- Rear half of a spring-driven cable drum. It holds the main spring, takes its torque and bounds the wound 8 mm cable.
- Datum: drum axis and the joint plane with the front half; depths run rearward.
- Front half: 199 mm barrel at the joint, 3 mm web, a 27 mm spigot and a 7 mm dowel 45 mm below the axis, both 2.7 mm long. Four 3.5 x 16 mm tapping screws come through that web at 92 mm radius, at 60, 160, 240 and 340°.
- Spring: a banded coil 173 mm across, 40 mm wide, with an open hook of 3.2 mm inner radius at its outer end, centred 88.9 mm from the axis. Torque up to 6.2 N·m.
- Lid: 192.6 mm across, 3 mm thick, seated at 44 mm, held by four more such screws at the same places.
- Housing: 166 mm radius, ribs at 64 mm.
- Winding width 50 mm. 20,000 a year.

Torque enters at one point: 6.2 N·m at 88.9 mm is 70 N on the hook. The spring's case is a ring wall inside the barrel, with a gap where the hook passes. The wall's end beside that gap is thickened to a post, 4.4 mm across at the web, for the hook to go round, so the post is backed by the wall over its full height.

The case is 175 mm across, 1 mm clear of the banded coil all round, and 41 mm deep for the 40 mm strip. Four bridges tie it to the barrel. Each takes a screw from the front half at one end and a lid screw at the other, in blind pilots with 3 mm between them.

The web has a 27.2 mm bore and a 7.3 mm hole for the spigot and dowel. The flange reaches 164 mm radius, with ribs against warping and windows that cool the cable. All of it draws along the axis, so the part is moulded without slides, in flame-retardant glass-filled nylon.

CAD program (CadQuery, mm):

```python
"""Spring drum. Z = 0 is the joint plane and Z points forward, so depths are negative. Y is up; angles run from X toward Y."""

from math import asin, cos, degrees, radians, sin, tan
import cadquery as cq

PLAY = 0.3


def polar(r, angle, origin=(0, 0)):
    return origin[0] + r * cos(radians(angle)), origin[1] + r * sin(radians(angle))


def turned_place(angle, x, y=0):
    """The place (x, y), turned about Z together with what is drawn there."""
    return cq.Location((0, 0, 0), (0, 0, 1), angle) * cq.Location((x, y, 0))


WALL = 3
PILOT = {2.9: 2.3, 3.5: 2.8, 4.2: 3.4}
AXLE_D = 20  # the axle that passes through the drum
CORE_R, FLANGE_R, DRUM_H, FLANGE_RIB = 100, 164, 50, 4
HUB_D = 27
BORE = AXLE_D + PLAY
CASE_R = 87.5
LID_Z = -44
TIE_R, TIE_DEPTH, DOWEL_AT, DOWEL_D = 92, 20, (0, -45), 7
TIE_ANGLES = (60, 160, 240, 340)  # 100 and 80 degrees apart in turn, so that the lid fits only two ways, half a turn apart
TIES = [polar(TIE_R, a) for a in TIE_ANGLES]
HOOK_R = 3.6
FIRST_R = 13
LAST_R = CASE_R - 2.2
HOOK_ANGLE = degrees(asin(HOOK_R / (FIRST_R - HOOK_R)))


def posts(points, d, z0, z1, draft=0.6):
    """Round bosses or cored holes, d across at z0 and narrowing toward z1."""
    height = abs(z1 - z0)
    cone = cq.Solid.makeCone(
        d / 2,
        d / 2 - height * tan(radians(draft)),
        height,
        cq.Vector(0, 0, 0),
        cq.Vector(0, 0, 1 if z1 > z0 else -1),
    )
    return (
        cq.Workplane("XY", origin=(0, 0, z0))
        .pushPoints(points)
        .eachpoint(lambda loc: cone.moved(loc), True)
    )


def pilots(points, screw, z0, z1):
    """Cored holes for tapping screws, open at z0."""
    return posts(points, PILOT[screw], z0, z1)


def turned(*points):
    """A solid of revolution about Z from (r, z) corners."""
    return cq.Workplane("XZ").polyline(points).close().revolve(360, (0, 0, 0), (0, 1, 0))


def drum_half():
    """Web, core and ribbed flange, with windows that cool the cable."""
    back = DRUM_H + WALL
    body = turned(
        (BORE / 2, 0), (CORE_R - 0.6, 0), (CORE_R, DRUM_H), (FLANGE_R, DRUM_H),
        (FLANGE_R - 0.2, back + FLANGE_RIB), (FLANGE_R - 2.6, back + FLANGE_RIB),
        (FLANGE_R - 2.8, back), (CORE_R - WALL, back), (CORE_R - WALL - 0.6, WALL), (BORE / 2, WALL),
    )
    body = (
        body.edges("%CIRCLE")
        .filter(lambda e: abs(e.radius() - CORE_R) < 0.01)
        .fillet(0.8)
    )
    ribs = (
        cq.Workplane("XY", origin=(0, 0, back - 1))
        .polarArray((CORE_R + FLANGE_R) / 2 + 1, 0, 360, 12)
        .rect(FLANGE_R - CORE_R - 5, 2.2)
        .extrude(FLANGE_RIB + 0.5, taper=1)
    )
    windows = (
        cq.Workplane("XY", origin=(0, 0, DRUM_H))
        .polarArray((CORE_R + FLANGE_R) / 2, 15, 360, 12)
        .rect(26, 36)
        .extrude(WALL)
        .edges("|Z")
        .fillet(6)
    )
    return body.union(ribs).cut(windows)


gap = (
    cq.Workplane("XY", origin=(0, 0, LID_Z))
    .pushPoints([turned_place(HOOK_ANGLE, CASE_R, 7)])
    .rect(20, 14)
    .extrude(-LID_Z, taper=0.6)
)
case = (
    turned((CASE_R, -1), (CASE_R + 3, -1), (CASE_R + 2.6, LID_Z), (CASE_R + 0.4, LID_Z))
    .cut(gap)
    .union(posts([polar(0.9, HOOK_ANGLE + 90, polar(LAST_R + HOOK_R, HOOK_ANGLE))], 4.4, -1, LID_Z))  # the spring's outer hook goes round this
)

bridges = (
    cq.Workplane("XY", origin=(0, 0, -1))
    .pushPoints([turned_place(a, TIE_R + 1) for a in TIE_ANGLES])
    .rect(11, 8)
    .extrude(LID_Z + 1, taper=0.6)
)

hub_hole = cq.Workplane("XY").circle((HUB_D + 0.2) / 2).extrude(-WALL)
dowel_hole = cq.Workplane("XY").center(*DOWEL_AT).circle((DOWEL_D + 0.3) / 2).extrude(-WALL)

result = (
    drum_half()
    .mirror("XY")
    .union(case)
    .union(bridges)
    .cut(hub_hole)
    .cut(dowel_hole)
    .cut(pilots(TIES, 3.5, 0, -TIE_DEPTH))
    .cut(pilots(TIES, 3.5, LID_Z, -TIE_DEPTH - WALL))
)
```
